Two toothed tips pull a sheet flange back against fixed ones. This piece joins them to the end of the gripper's arm. Datum: the centre of the arm's bolt hole, x forward, z up, y from the middle.

- Arm: two plates coming up from below, each from y 5.8 to 14.4 on its side. They span x −7 to +7 and end at z 7, where both corners are chamfered 3 mm. One M8 bolt crosses both.
- Tips: M8 screws 31 mm long, at y ±17, z 21.5, pointing forward. Their heads seat at x −13. Users turn them to suit the sheet, then lock each with a nut, 13 mm across flats, by spanner.
- Load: 700 N forward on each tip.
- The piece must not turn on the bolt.
- Weld spatter.
- 600 a year.

The tips pull 21.5 mm above a single bolt, which makes 1,400 × 21.5 = 30 N·m. Friction under a bolt head should not carry that. So each arm plate sits in a recess 14.1 mm wide, with 0.05 mm of play on each side, and an 11.6 mm tongue fills the gap between the plates. The bolt only holds the piece in place.

Above is a cross bar, 51 mm wide and 10 mm thick, threaded M8 for both tips. Just below it the piece narrows to 28.8 mm. Even without its rib, the 10 mm thickness there sees only about 25 MPa.

Strength is thus ample. I choose heat-treated 42CrMo4 for the threads, which are turned and locked again at each new sheet. It is milled from bar in four set-ups and blackened. Round scallops of 12 mm radius give a spanner room at the nuts and leave the rib between them.

The part in CadQuery (millimetres):

```python
"""Tip carrier, drawn where it sits in the gripper: the centre of the arm's bolt hole is at X 133, Y 0, Z -2.5."""

import cadquery as cq

LEAD = 0.5  # lead-in of bores and spigots
CLEARANCE = {4: 4.5, 5: 5.5, 6: 6.6, 8: 8.2}
SLOT_W = 29
TIP_PITCH, TIP_Z = 34, 19
ARM_T = 8.6
SIDE_PLAY = 0.1
ARM_REAR = 126
ARM_FRONT = 140
BOLT_AT = ((ARM_REAR + ARM_FRONT) / 2, -2.5)
BAR_W, BAR_X, BAR_T, BAR_BOTTOM, BAR_TOP, BAR_FILLET = 51, 120, 10, 10.5, 28, 3.05
CARRIER_FRONT, CARRIER_BOTTOM, CARRIER_SHOULDER, CARRIER_STEP, CARRIER_EDGE = 145.5, -13, 9.5, 1.8, 1
SCALLOP_R, SCALLOP_FILLET, RECESS_R, RECESS_TOP, RECESS_PLAY = 12, 2.3, 3, 5.3, 0.05
ARM_W = SLOT_W - 2 * SIDE_PLAY
ARM_GAP = ARM_W - 2 * ARM_T

TIP_YS = (-TIP_PITCH / 2, TIP_PITCH / 2)


def nut_scallop(side):
    return (
        cq.Workplane("YZ", origin=(BAR_X + BAR_T, 0, 0))
        .center(side * (TIP_PITCH + BAR_W) / 2, TIP_Z)
        .slot2D(BAR_W + 2 * SCALLOP_R, 2 * SCALLOP_R)
        .extrude(BAR_W)
        .faces("<X")
        .edges()
        .fillet(SCALLOP_FILLET)
    )


def arm_shoulder(side):
    """The space beside the arm, below the bar."""
    return (
        cq.Workplane()
        .box(BAR_W, BAR_W, BAR_W)
        .edges("|X")
        .fillet(BAR_FILLET)
        .translate((BAR_X + BAR_W / 2, side * (ARM_W + BAR_W) / 2, BAR_BOTTOM - BAR_W / 2))
    )


def arm_recess(side):
    """The pocket that takes one cheek of the arm."""
    return (
        cq.Workplane()
        .box(ARM_FRONT - ARM_REAR + 2 * RECESS_PLAY, BAR_W, BAR_W)
        .edges("|Y")
        .fillet(RECESS_R)
        .translate((BOLT_AT[0], side * (ARM_GAP + BAR_W) / 2, RECESS_TOP - BAR_W / 2))
    )


part = (
    cq.Workplane("XZ")
    .polyline([
        (BAR_X, 0),
        (BAR_X + CARRIER_STEP, 0),
        (BAR_X + CARRIER_STEP, CARRIER_BOTTOM),
        (CARRIER_FRONT, CARRIER_BOTTOM),
        (CARRIER_FRONT, CARRIER_SHOULDER),
        (BAR_X + BAR_T, BAR_TOP),
        (BAR_X, BAR_TOP),
    ])
    .close()
    .extrude(BAR_W / 2, both=True)
)

for side in (-1, 1):
    part = part.cut(arm_shoulder(side)).cut(nut_scallop(side)).cut(arm_recess(side))

part = part.faces(">Z").edges("|X").chamfer(CARRIER_EDGE)
part = part.faces(">X").edges("<Z or |Z").fillet(CARRIER_EDGE)
part = part.faces("<Y or >Y").edges("|Z").fillet(CARRIER_EDGE)

part = (
    part.copyWorkplane(cq.Workplane("XZ", origin=(BOLT_AT[0], -ARM_GAP / 2, BOLT_AT[1])))
    .hole(CLEARANCE[8])
)
part = (
    part.copyWorkplane(cq.Workplane("ZY", origin=(BAR_X, 0, 0)))
    .pushPoints([(TIP_Z, y) for y in TIP_YS])
    .cskHole(8, 8 + 2 * LEAD, 90)
)

result = part
```
